The sprocket of a tracked carrier sits on a plain shaft outside its gearbox. This part alone sets how far out it sits, and so keeps it in line with the track.

- Inner neighbour: the gearbox's hub, 45 mm outside, with an 8 mm wide keyway that reaches 15.8 mm from the axis, and a bore chamfered to 25.6 mm at its end.
- Outer neighbour: a flat flange, 116 mm across. It must stand 98 mm from the hub's face.
- The shaft through the middle measures 24.96 mm.
- An end bolt squeezes hub, spacer and flange together with about 12.5 kN.
- The track pulls on the sprocket with up to about 2.5 kN, 110 mm out from the hub's face, and so bends shaft and spacer as they turn.
- All of them turn together at 100 rpm, open to mud and water.
- It must slide off the shaft for service.
- Two per machine, 400 a year.

Only the length needs care, so this is a plain tube, faced at both ends to 98 mm. Square ends also keep the flange from being pulled askew.

The bore is 25.6 mm. It slides over the shaft with 0.64 mm of play. Centred, its edge would meet the hub just where the hub's chamfer ends, but the spacer hangs 0.32 mm low, and 8 mm² of its end lies over the chamfer. With a 28 mm outside, the wall is 1.2 mm. Less the 0.2 mm outer chamfers, each end has 84 mm², of which the hub's keyway and chamfer leave 68 to carry the bolt: 12,500 / 68 = 184 MPa, within S235's 235.

With the track's pull, though, this wall would be too weak in S235. The pull bends the shaft at the hub with 2.5 kN x 110 mm = 275 Nm, and the clamped spacer takes about a third of that, 89 Nm. On its section modulus of 649 mm³ this adds 137 MPa, which makes 321: the end would yield and the bolt slacken. So the tube is stress-relieved E355, which yields at 450 MPa. The bolt's 12.5 kN is too little as well: it presses the wall's 101 mm² with 124 MPa, and the pull takes off up to 137, so the ends would open. I therefore ask the drive's designer to have the M8 end bolt tightened to 25 Nm, the usual torque for class 8.8, which gives 15.6 kN. That presses the wall with 154 MPa, and the joint stays shut. At the hub it makes 15,600 / 68 = 229 MPa, and 366 with the pull, within E355's 450. A thicker tube would draw more of the bending to itself, and this bolt couldn't keep its ends shut: at 32 x 3 mm it presses with 57 MPa, and the pull takes off 91.

I start from precision tube, since boring 98 mm out of solid bar would waste time and steel. The outside is powder coated against mud. Bore and ends are masked, because paint there would spoil the length and let the joint settle. Water gets into the bare bore through the end of the keyway, which the 28 mm outside doesn't cover, so bore and shaft are coated with waterproof grease at assembly, or rust would hold the spacer fast.

The part in FreeCAD (millimetres):

```python
"""Shaft spacer. The end bolt clamps it between the gearbox's hub and the flange, which sets the sprocket in line with the track.

Stress-relieved E355 tube. Bore and shaft are greased at assembly, and the M8 end bolt must be tightened to 25 Nm.
"""

import FreeCAD as App
import Part
from FreeCAD import Vector

TRACK_X = 385  # centre plane of each track and side beam
GEARBOX_X = 219
BOX_HUB_L = 112
SPROCKET_T = 8
FLANGE_T = 8
SHAFT_SPACER_D, SHAFT_SPACER_BORE, SHAFT_SPACER_EDGE = 28, 25.6, 0.2
SHANK_L = TRACK_X - SPROCKET_T / 2 - FLANGE_T - GEARBOX_X - BOX_HUB_L / 2
d = SHAFT_SPACER_D
bore = SHAFT_SPACER_BORE
length = SHANK_L
edge = SHAFT_SPACER_EDGE

sleeve = Part.makeCylinder(d / 2, length).cut(Part.makeCylinder(bore / 2, length))
if edge:
    sleeve = sleeve.makeChamfer(edge, [e for e in sleeve.Edges if isinstance(e.Curve, Part.Circle) and e.Curve.Radius > bore / 2 + 0.1])

result = sleeve
Part.show(result)
```
